Loose leads and dropped screws must stay off the robot's main board, and four status lights on it must show in the display above. One part should do both.

x is forward and y left from the robot's centre; heights are from the board's top. The board covers x -66 to 80, y ±66, with parts up to 5.5 mm high. Nine screws hold it: (-60, ±60), (5, ±48), (74, ±60), (45, ±18), (5, 0). The camera module at x -62 to -8, y ±44 stays uncovered. Switch stems 5.4 mm thick pass at x 59.5, y 0 and ±36.6.

The lights sit at x 65.5, y -25, -15, 15 and 26. They show at x 85, y -12, 0, 12 and 28, at height 20.5, through 5.4 mm holes in a deck whose underside is at 15.7. Slack leads rest on the part. We need 500,000 a year.

The lights have to travel 20 mm forward and some sideways, so they need light pipes. I mould these in one piece with the guard, in clear polycarbonate.

Each pipe is 3 mm square. It rises from its light, runs along and rises again to 0.4 mm below the display. Two polished facets turn the light, the first at 45 degrees and the second at 41, which sends it up about 8 degrees off upright. Light along the pipe meets them at 45 and 49 degrees. Polycarbonate reflects fully beyond about 39 degrees, so they need no mirror coating. Each pipe lies in a slot of its own in the plate, and a cross bar carries all four.

The plate is 2 mm thick and lies 10.9 mm above the board, clear of the tallest parts. It closes in to 1 mm from each pipe, and to 1 mm from the camera module on all four sides. Nine sleeves reach down to the board, so the board's own screws clamp both. The stems pass through 7 mm holes, with 0.8 mm all round.

The openings are this tight because the board's own screws have heads of only about 4 mm. A single opening round the pipes would bare 18 x 62 mm of the board, with gaps 11 mm wide, and a plate that stopped 6 mm beside the camera module would leave strips that wide.

The top of the module's own board is only 4.2 mm above the main board, so a screw dropped there could slide under the plate. A lip round the module therefore reaches down to 5.9 mm, 0.4 mm above the tallest parts. It leaves a gap of 2 mm to the module, and the board's screws are 2.2 mm thick.

The model, in CadQuery:

```python
"""Board guard. z is up from the floor; the board's top lies at z 59.1."""

import math
import cadquery as cq

DRAFT = 1.0
SMALL_CLEAR = 2.7
TOP_UNDER = 79.6  # underside of the display
BUTTON_X = 59.5
SIDE_BUTTON_Y = 36.6
INDICATOR_X, LIGHT_X, LIGHT_PIPE = 85, 65.5, 3  # where the lights show in the display; their LEDs; the pipes' section
INDICATORS = {"bin full": (-12, -25), "battery": (0, -15), "fault": (12, 15), "radio": (28, 26)}  # y of the light, y of its LED
BOARD = (-66, 80, 66)  # rear, front, half width
BOARD_Z, BOARD_T = 57.5, 1.6
BOARD_TOP = BOARD_Z + BOARD_T
BOARD_SCREWS = [(-60, 60), (-60, -60), (5, 48), (5, -48), (74, 60), (74, -60), (45, 18), (45, -18), (5, 0)]
GUARD_Z, GUARD_T = 70, 2
CAMERA_BOARD = (-62, -8, 44)
GAP = 1  # from the plate to the light pipes and to the camera module
LIP_T, LIP_H = 1.4, 5  # round the camera module; it keeps screws from sliding under the plate


def both(points):
    """The points, and their images on the robot's right."""
    return [(x, side * y) for x, y in points for side in (1, -1)]


def slope(height, draft=DRAFT):
    return height * math.tan(math.radians(draft))


def bearing(a, b):
    return math.degrees(math.atan2(b[1] - a[1], b[0] - a[0]))


def level(z):
    return cq.Workplane("XY", origin=(0, 0, z))


def prism(x0, x1, y0, y1, z0, z1):
    """A block that has the given outline at z0, and narrows by the draft toward z1."""
    return (
        level(z0)
        .center((x0 + x1) / 2, (y0 + y1) / 2)
        .rect(x1 - x0, y1 - y0)
        .extrude(z1 - z0, taper=DRAFT)
    )


BUTTON_PLACES = both([(BUTTON_X, SIDE_BUTTON_Y)])
INDICATOR_PLACES = [(INDICATOR_X, y) for y, _ in INDICATORS.values()]
LIGHT_PLACES = [(LIGHT_X, y) for _, y in INDICATORS.values()]


def place(body, led, window):
    """Turns a body that runs along x from the origin, so that it runs from the LED to the window."""
    return body.rotate((0, 0, 0), (0, 0, 1), bearing(led, window)).translate((*led, 0))


def light_pipe(led, window):
    """Up from the LED, along and up again to the display; two facets, at 45 and 41 degrees, turn the light."""
    h, run, top = LIGHT_PIPE / 2, math.dist(led, window), GUARD_Z + GUARD_T
    low = top - LIGHT_PIPE

    def facet(*corners):
        return cq.Workplane("XZ").polyline(corners).close().extrude(2 * h, both=True)

    pipe = (
        prism(-h, run + h, -h, h, top, low)
        .union(prism(-h, h, -h, h, top, BOARD_TOP + 1.5))
        .union(prism(run - h, run + h, -h, h, top, TOP_UNDER - 0.4))
        .cut(facet((-h - 1, low - 1), (h, top), (-h - 1, top)))
        .cut(facet((run - h, low), (run + h + 1, low), (run + h + 1, top + 0.5)))
    )
    return place(pipe, led, window)


def pipe_slot(led, window):
    """The plate's opening round a light pipe."""
    h = LIGHT_PIPE / 2 + GAP
    slot = prism(-h, math.dist(led, window) + h, -h, h, GUARD_Z, GUARD_Z + GUARD_T)
    return place(slot, led, window)


def round_camera(grow, z0, z1):
    rear, front, half = CAMERA_BOARD
    return prism(rear - grow, front + grow, -half - grow, half + grow, z0, z1)


outline = cq.Sketch().rect(BOARD[1] - BOARD[0], 2 * BOARD[2]).vertices().fillet(3).reset()
guard = (
    level(GUARD_Z + GUARD_T)
    .center((BOARD[0] + BOARD[1]) / 2, 0)
    .placeSketch(outline)
    .extrude(-GUARD_T, taper=DRAFT)
)

# the lip, and its opening, which widens downward
guard = guard.union(round_camera(GAP + LIP_T, GUARD_Z + 0.5, GUARD_Z - LIP_H))
guard = guard.cut(round_camera(GAP + slope(GUARD_T + LIP_H), GUARD_Z - LIP_H, GUARD_Z + GUARD_T))

# screw bosses, 7.4 at the tip
boss_h = GUARD_Z + 0.5 - BOARD_TOP
guard = guard.union(
    level(GUARD_Z + 0.5)
    .pushPoints(BOARD_SCREWS)
    .circle(7.4 / 2 + slope(boss_h))
    .extrude(-boss_h, taper=DRAFT)
)

# wells for the screw heads, 4.8 at the floor, and clearance for the screws
well_h = GUARD_Z + GUARD_T - (BOARD_TOP + 1.4)
guard = guard.cut(
    level(GUARD_Z + GUARD_T)
    .pushPoints(BOARD_SCREWS)
    .circle(4.8 / 2 + slope(well_h))
    .extrude(-well_h, taper=DRAFT)
)
guard = guard.cut(level(BOARD_TOP).pushPoints(BOARD_SCREWS).circle(SMALL_CLEAR / 2).extrude(1.4))

# buttons
guard = guard.cut(level(GUARD_Z).pushPoints([(BUTTON_X, 0)] + BUTTON_PLACES).circle(7 / 2).extrude(GUARD_T))

for ends in zip(LIGHT_PLACES, INDICATOR_PLACES):
    guard = guard.cut(pipe_slot(*ends))
guard = guard.union(prism(73, 75, -32, 32, GUARD_Z + GUARD_T, GUARD_Z + 0.4))  # carries the light pipes
for ends in zip(LIGHT_PLACES, INDICATOR_PLACES):
    guard = guard.union(light_pipe(*ends))

result = guard
```
